Four of these go into each gripper, so 4,000 a year. They work in pairs and pass the crosshead's push and pull to a finger's crank.

From the upper pin's axis, the lower joint is 13.8 mm away. The upper pin has an end of 3.02 mm, which must be fast in the link, up to a shoulder 4.1 mm from the pair's middle plane. The lower joint is a greased brass sleeve of 5.45 mm on which the link swings about 40 degrees, a million times. The finger's side plate lies 7.5 mm from the middle plane. Towards the gripper's centre, the crosshead's hub leaves 5.3 mm round the upper axis. Below, the finger's root leaves 4.5 mm round the lower one.

One link carries up to 75 N either way. Juice and damp cloths reach it.

Flat, small and wanted in thousands: I laser cut it from 3 mm 6061 sheet. Both eyes are then reamed in one clamping, because their distance sets where the finger stands. Anodising follows.

The shape is a slot outline 8 mm wide, so each end has a 4 mm radius: the upper one passes the hub, and the lower one clears the finger's root by 0.5 mm. At 3 mm thick it leaves 0.4 mm to the side plate.

The upper eye is 3 mm, a press fit of 0.02 mm on the pin. The lower one is 5.5 mm, with 0.05 mm of play on the sleeve. Beside that eye, 1.25 mm of metal stands on each side: 75 / (2 × 1.25 × 3) = 10 MPa. Between the lead-ins 2.4 mm bears, so the pressure is 75 / (5.45 × 2.4) = 5.7 MPa, which a greased joint of aluminium on brass can take without a bush.

CAD program (build123d, mm):

```python
"""Link. Its origin is on the upper pin's axis, in one face of the link; the sleeve's eye lies along -Y."""

from build123d import *

LEAD_IN = 0.3
LINK_L, LINK_W = 13.8, 8
LINK_T = 3
PIN_D = 3
JOURNAL_D = 5.5


def mouths(builder, *diameters):
    """The round edges of these diameters."""
    return builder.edges().filter_by(GeomType.CIRCLE).filter_by(lambda edge: any(abs(2 * edge.radius - d) < 0.001 for d in diameters))


with BuildPart() as link:
    with BuildSketch():
        with Locations((0, -LINK_L / 2)):
            SlotCenterToCenter(LINK_L, LINK_W, rotation=90)
    extrude(amount=LINK_T)
    Hole(PIN_D / 2)
    with Locations((0, -LINK_L)):
        Hole(JOURNAL_D / 2)
    chamfer(mouths(link, PIN_D, JOURNAL_D), LEAD_IN)

result = link.part
```
